- Lower arm of a leg's first link on a walking robot. It steadies the link under the hip servo and transmits no drive torque.
- Heights are from the servo's lug seat, x outward from the swing axis.
- A fixed 5.97 mm pin points down on the axis, with a collar ending at height -30.5. A 6 × 13 × 5 mm bearing sits on it from -36 to -31.
- The frame that carries the pin has its underside at -29.5 and reaches 20.1 mm from the axis on the link's side. The link swings up to 70 degrees each way beneath it.
- A 26 mm wide block from x = 22 to 48 has its underside at -28. Shoulder screws of 4 mm enter it from below at x = 25.5 and 44.5.
- Loads: about 38 N radially, and 25 N pushing the link up.
- 30 a year.

The bearing lies lower than the block, because the arm passes under the fixed frame. The plate is therefore stepped: 6 mm thick round the pin and 9 mm under the block, milled from 6061.

The thin part's top is at -31, which leaves 1.5 mm below the frame. The step begins at x = 22, just outside the frame's 20.1 mm reach, so the link can swing freely.

The bearing drops into a 12.99 mm seat from above and rests on a 1 mm lip with a 10.5 mm opening. The ground pushes the link upward, and the lip passes that 25 N to the outer ring, so the press fit does not have to hold it.

Two reamed 4 mm holes locate the plate on the block. The eye has a 12 mm radius, which leaves 5.5 mm round the bearing.

The part in build123d (millimetres):

```python
"""Coxa bottom plate. z = 0 is its underside, at height -37 from the servo's lug seat."""

from build123d import *

LEAD_IN = 0.3
FIT_D = 4
SERVO_L = 40
SERVO_NOSE = 10
SERVO_MID = SERVO_L / 2 - SERVO_NOSE
PLATE_T = 6
BEARING_W = 5
SEAT_D = 12.99
LIP_D = 10.5
IDLER_Z = -31
COXA_L = 35
HIP_DROP = 9.5  # the hip servo's lugs lie so far below the lift axis
BLOCK_L, BLOCK_W, BLOCK_SCREW = 55, 26, 9.5
COXA_W = 24
COXA_IN, COXA_OUT = COXA_L - BLOCK_W / 2, COXA_L + BLOCK_W / 2
COXA_TOP = HIP_DROP - SERVO_MID + BLOCK_L / 2
COXA_BOTTOM = COXA_TOP - BLOCK_L
COXA_SCREWS = [(COXA_L + x, 0) for x in (-BLOCK_SCREW, BLOCK_SCREW)]
DOWN = (Align.CENTER, Align.CENTER, Align.MAX)
CUT = Mode.SUBTRACT


def bored(d, depth, lead_in=0):
    Cylinder(d / 2, depth, align=DOWN, mode=CUT)
    if lead_in:
        Cone(d / 2, d / 2 + lead_in, lead_in, align=DOWN, mode=CUT)


def idler_eye(x, seat=SEAT_D, lip=LIP_D):
    """Bearing seat with a lip, open at z = PLATE_T."""
    with Locations((x, 0, PLATE_T)):
        bored(seat, BEARING_W, LEAD_IN)
        bored(lip, PLATE_T)


def coxa_plan():
    with BuildSketch() as plan:
        Circle(COXA_W / 2)
        Rectangle(COXA_OUT, COXA_W, align=(Align.MIN, Align.CENTER))
        fillet(plan.vertices().group_by(Axis.X)[-1], 4)
    return plan.sketch


seat = COXA_BOTTOM - IDLER_Z + PLATE_T
with BuildPart() as plate:
    extrude(coxa_plan(), seat)
    with Locations((COXA_IN, 0, PLATE_T)):
        Box(COXA_OUT, COXA_W, seat, align=(Align.MAX, Align.CENTER, Align.MIN), mode=CUT)
    idler_eye(0)
    with Locations(*[(x, y, seat) for x, y in COXA_SCREWS]):
        bored(FIT_D, seat)

result = plate.part
```
